Sound must travel from a hole in a device's wall to a microphone on a circuit board, and the speaker inside the same case must not be heard on the way.

Along the common axis, in mm from the tip of a hollow spigot on the wall:
- spigot: 3.6 across, 2.5 high, bore 1.6; a 0.1 cloth disc lies on its tip;
- board: 2.1 from the tip, with a 0.5 sound hole;
- space round the axis: 5.7 across;
- the board is thin and held by a screw 4.6 to one side, so the push on it should stay near 2 N;
- it must hold on the spigot by itself until the board is fitted.

Make 20,000 a year.

A seal that takes up tolerance and pushes only lightly calls for soft rubber: silicone of 40 Shore A, compression moulded.

It is a small cap. A skirt 1.5 mm long has a 3.4 mm bore, stretches over the 3.6 mm spigot and holds there. A 0.3 mm lead-in helps it on. The skirt's outside, 5.2 mm, stays within the free space.

The nose is 2.5 mm long where the gap above the cloth is 2.0, so it is squeezed by a fifth. Its force goes with its area. At 2.8 mm outside and 1.3 mm bore it has 4.8 mm² and pushes with about 2 N. Carried up at the full 5.2 mm it would have four times the area and the push. Only the first 0.7 mm is thick, as a shoulder.

The 1.3 mm bore leaves room round the 0.5 mm sound hole if the parts sit a little off centre.

The part in CadQuery (millimetres):

```python
"""Microphone duct. A cap of 40 Shore A that is stretched over the spigot; its thin nose seals on the board with 2 N. Drawn at its free size; the origin is its seat"""

import cadquery as cq

SHELL_DEPTH = 27
WALL = 2
FLOOR_Y = SHELL_DEPTH - WALL
LEAD_IN = 0.3
MESH_T = 0.1
PORT_BACK = 20.4
SPIGOT_H = 2.5
DUCT_D, DUCT_SKIRT, DUCT_SHOULDER, DUCT_GRIP_D, DUCT_NOSE_D, DUCT_BORE, DUCT_SQUEEZE = 5.2, 1.5, 0.7, 3.4, 2.8, 1.3, 0.5
DUCT_SEAT_Y = FLOOR_Y - SPIGOT_H - MESH_T
DUCT_PAD = DUCT_SEAT_Y - PORT_BACK + DUCT_SQUEEZE

result = (
    cq.Workplane("XZ")
    .polyline([
        (DUCT_BORE / 2, 0),
        (DUCT_BORE / 2, DUCT_PAD),
        (DUCT_NOSE_D / 2, DUCT_PAD),
        (DUCT_NOSE_D / 2, DUCT_SHOULDER + LEAD_IN),
        (DUCT_D / 2, DUCT_SHOULDER),
        (DUCT_D / 2, -DUCT_SKIRT),
        (DUCT_GRIP_D / 2 + LEAD_IN, -DUCT_SKIRT),
        (DUCT_GRIP_D / 2, LEAD_IN - DUCT_SKIRT),
        (DUCT_GRIP_D / 2, 0),
    ])
    .close()
    .revolve(360, (0, 0, 0), (0, 1, 0))
)
```
